A blue warning lamp has to sit beside each post of the truck's sensor arch, just above the post's sloping top edge. Design the piece that holds it; we need 300 a year, and one shape should serve both sides.

Take the lamp's fixing axis as datum. It is level and points outwards. The post's flat outer face lies behind, and its top edge passes 24 mm below the axis, rising at 13° towards the drive end. From 50 mm on the fork side that edge curves down. A cable hole with a 20 mm grommet flange sits 40 mm to the fork side and 87 mm below; keep it clear.

The lamp weighs 0.72 kg and hangs on a stirrup with one M8 thread. The screw comes from the post's side, with a head 13 mm across and 8 mm high. Expect driving vibration, indoors.

The lamp is light, so stiffness and weld length matter more than strength. I use a flat 6 mm S355 plate, cut in one pass and welded to the post's outer face. With no bends, the same piece turns over for the other side.

It is 160 mm long and overlaps the post by 28 mm at the fork end and 38 mm at the other, which gives room for a fillet weld along the lower edge. It ends 45 mm to the fork side of the lamp, before the post's edge begins to curve. Its lower edge stays clear of the cable grommet.

The single 9 mm hole lies above the post's edge, so the screw head sits in free air with about 16 mm to spare. The corners are rounded, 8 mm and 12 mm, because the plate stands out beside people.

The model, in CadQuery:

```python
"""Spot plate. X points to the fork end and Y up, measured from the truck's origin; the lamp's fixing axis, the brief's datum, runs along Z through SIDE_SPOT_AT."""

import cadquery as cq

CLEAR = {3: 3.4, 4: 4.5, 5: 5.5, 6: 6.6, 8: 9, 10: 11, 12: 13.5, 16: 17.5, 20: 22}  # ISO 273
SIDE_SPOT_AT = (410, 1862)
SPOT_PLATE_T = 6


def make_spot_plate():
    x, z = SIDE_SPOT_AT
    return (
        cq.Workplane("XY")
        .polyline([(x - 115, z - 35), (x + 45, z - 62), (x + 45, z + 25), (x - 115, z + 55)])
        .close()
        .extrude(SPOT_PLATE_T)
        .edges("|Z").edges("not >Y").fillet(8)
        .edges("|Z").edges(">Y").fillet(12)
        .faces(">Z").workplane(origin=(x, z, SPOT_PLATE_T))
        .hole(CLEAR[8])
    )


result = make_spot_plate()
```
